One shaft per hinge, four a year, joins a robot's arm link to the pulley that turns it. Heights count from the underside of the bearing housing between them. The link lies 2 to 32 mm below, with a 15 mm bore, four M3 threads on a 24 mm circle in its lower face, and a 4 mm dowel standing out of that face on the same circle, midway between two threads. Two 12 x 24 x 6 mm bearings fill 1.5 to 7.5 and 24 to 30 mm above. A spacer on the shaft fills the way between their inner rings, and a 1 mm shim lies between the upper one and the pulley. The pulley, bored 12 mm for a 4 mm key, stands at 31 to 50 mm and is clamped from its end. The hinge transmits 12.5 N m and sees 7 N m of bending at the lower bearing. The link must run true to the bearings.

Twelve millimetres is fixed by the bearings, so strength has to come from the steel. Bending gives 7 N m / 170 mm3 = 41 MPa and torque 37 MPa of shear, about 76 MPa combined. Turned 42CrMo4 leaves margin for the shoulder and the keyseat.

A 34 x 3 mm flange lies on the link's lower face. Above it a 15 mm pilot fills the link's whole bore and ends in the shoulder on which the lower bearing sits, so pilot and journal are turned on one axis.

The dowel must not fight the pilot. Its slot is 4.5 mm long radially but only 4.02 mm wide, so the dowel sets the angle and carries the torque, and the pilot alone centres the link.

The shaft stops 0.5 mm below the pulley's top. An M4 end screw then clamps pulley and bearings against the shoulder. The keyseat, 16 mm long, lies in the middle of the pulley.

The model, in build123d:

```python
"""Flange shaft."""

import math
from typing import NamedTuple
from build123d import *

PITCH = {3: 0.5, 4: 0.7, 5: 0.8, 6: 1, 8: 1.25}  # ISO metric coarse
CORE = {3: 2.5, 4: 3.3, 5: 4.2, 6: 5, 8: 6.8}
CLEAR = {3: 3.4, 4: 4.5, 5: 5.5, 6: 6.6, 8: 9}
SINK = {3: 6.8, 4: 9.1}  # countersinks for ISO 10642
LEAD_IN = 0.5  # chamfer on seats and shaft ends
SLIP = 0.02  # comes off a shaft that is pushed into a hub
END_GAP = 0.5  # a shaft ends this far short of its hub, so that the end screw clamps the stack
SHIM_T = 1
KEYS = {3: (1.8, 1.4), 4: (2.5, 1.8), 5: (3, 2.3)}  # DIN 6885: depth in the shaft, in the hub
BEARINGS = {6901: (12, 24, 6), 6902: (15, 28, 7), 7202: (15, 35, 11), 6803: (17, 26, 5), 6903: (17, 30, 7), 6003: (17, 35, 10)}
BELT_W = 16
SMALL, MIDDLE, BIG, LARGE = 20, 30, 32, 40  # teeth
FLANGE_T = {SMALL: 1, MIDDLE: 1, BIG: 1.5, LARGE: 0}
PULLEY_L = {teeth: BELT_W + 1 + 2 * t for teeth, t in FLANGE_T.items()}
LINK_T = 30
LINK_GAP = 2
END_CAP_LIP = 1.5
DOWEL_D = 4
FLANGE_SHAFT = (34, 3, 15)  # flange diameter and thickness, pilot in the link
FLANGE_CIRCLE, FLANGE_DOWEL_TURN = 24, 45  # a dowel between two screws carries the joint's torque
FLANGE_SLOT = (DOWEL_D + 0.5, DOWEL_D + SLIP)  # length, width: radial, so that the pilot alone centres the flange and the dowel only clocks it
JOURNAL, ARM_KEY = BEARINGS[6901][0], (4, 16)
PULLEY_TOP = LINK_T + SHIM_T + PULLEY_L[SMALL]
JOURNAL_L = PULLEY_TOP - END_GAP
HIGH = (Align.CENTER, Align.CENTER, Align.MAX)
Z = Vector(0, 0, 1)


def ring(diameter, count=4):
    return [(diameter / 2 * math.cos(2 * math.pi * k / count), diameter / 2 * math.sin(2 * math.pi * k / count)) for k in range(count)]


class Holes(NamedTuple):
    """One line of a hole table."""

    spots: list
    along: Vector
    d: float
    depth: float
    blind: bool = False
    thread: float = 0
    thread_depth: float = 0
    pitch: float = 0
    sink: float = 0
    fit: str = ""  # "ream" or "bore" for H7, "flat" for a counterbore


def clearance(spots, along, m, depth, sunk=False):
    return Holes(spots, along, CLEAR[m], depth, sink=SINK[m] if sunk else 0)


def tapped(spots, along, m, depth, blind=False):
    return Holes(spots, along, CORE[m], depth + blind * 2.5 * PITCH[m], blind, m, depth, PITCH[m])


def cut_holes(table):
    for row in table:
        with Locations(*[Plane(spot, z_dir=-row.along) for spot in row.spots]):
            if row.depth:
                Cylinder(row.d / 2, row.depth, align=HIGH, mode=Mode.SUBTRACT)
            if row.thread:
                Cylinder(row.thread / 2, row.thread_depth, align=HIGH, mode=Mode.SUBTRACT)
            if row.sink:
                Cone(0, row.sink / 2, row.sink / 2, align=HIGH, mode=Mode.SUBTRACT)
            if row.blind:  # the drill's point
                with Locations((0, 0, -row.depth)):
                    Cone(0, row.d / 2, 0.3 * row.d, align=HIGH, mode=Mode.SUBTRACT)


class Shaft(NamedTuple):
    start: float
    steps: list  # diameter, and the z at which it ends
    holes: list
    keyseats: tuple = ()  # width, length, z of the middle, shaft diameter; they face +x
    parted: bool = False  # its start stays square, as it is parted off


def end_thread(z, way, m, depth):
    return tapped([(0, 0, z)], way * Z, m, depth, blind=True)._replace(sink=m + 0.6)


ARM_KEYSEAT = (*ARM_KEY, JOURNAL_L - PULLEY_L[SMALL] / 2, JOURNAL)
FLANGE_BACK = -LINK_GAP - LINK_T
JOINT_SHAFT = Shaft(
    FLANGE_BACK - FLANGE_SHAFT[1],
    [(FLANGE_SHAFT[0], FLANGE_BACK), (FLANGE_SHAFT[2] - SLIP, END_CAP_LIP), (JOURNAL, JOURNAL_L)],
    [end_thread(JOURNAL_L, -1, 4, 8)],
    [ARM_KEYSEAT],
)
FLANGE_HOLES = [clearance([(x, y, JOINT_SHAFT.start) for x, y in ring(FLANGE_CIRCLE)], Z, 3, FLANGE_SHAFT[1])]


def shaft_outline(shaft):
    """Radius and z along the outside, with a lead-in at both ends."""
    points, z = [], shaft.start
    for d, end in shaft.steps:
        points += [(d / 2, z), (d / 2, end)]
        z = end
    (r0, z0), (r1, z1) = points[0], points[-1]
    start = [(r0, z0)] if shaft.parted else [(r0 - LEAD_IN, z0), (r0, z0 + LEAD_IN)]
    return [*start, *points[1:-1], (r1, z1 - LEAD_IN), (r1 - LEAD_IN, z1)]


def turned(shaft):
    outline = shaft_outline(shaft)
    with BuildPart() as part:
        with BuildSketch(Plane.XZ):
            Polygon((0, shaft.start), *outline, (0, outline[-1][1]), align=None)
        revolve(axis=Axis.Z)
        cut_holes(shaft.holes)
        for width, length, z, d in shaft.keyseats:
            with BuildSketch(Plane.YZ.offset(d / 2 - KEYS[width][0])):
                with Locations((0, z)):
                    SlotOverall(length, width, rotation=90)
            extrude(amount=width, mode=Mode.SUBTRACT)
    return part.part


with BuildPart() as shaft:
    add(turned(JOINT_SHAFT))
    cut_holes(FLANGE_HOLES)
    with BuildSketch(Plane.XY.offset(JOINT_SHAFT.start)):  # takes the link's dowel
        with PolarLocations(FLANGE_CIRCLE / 2, 1, -FLANGE_DOWEL_TURN):
            SlotOverall(*FLANGE_SLOT)
    extrude(amount=FLANGE_SHAFT[1], mode=Mode.SUBTRACT)

result = shaft.part
```
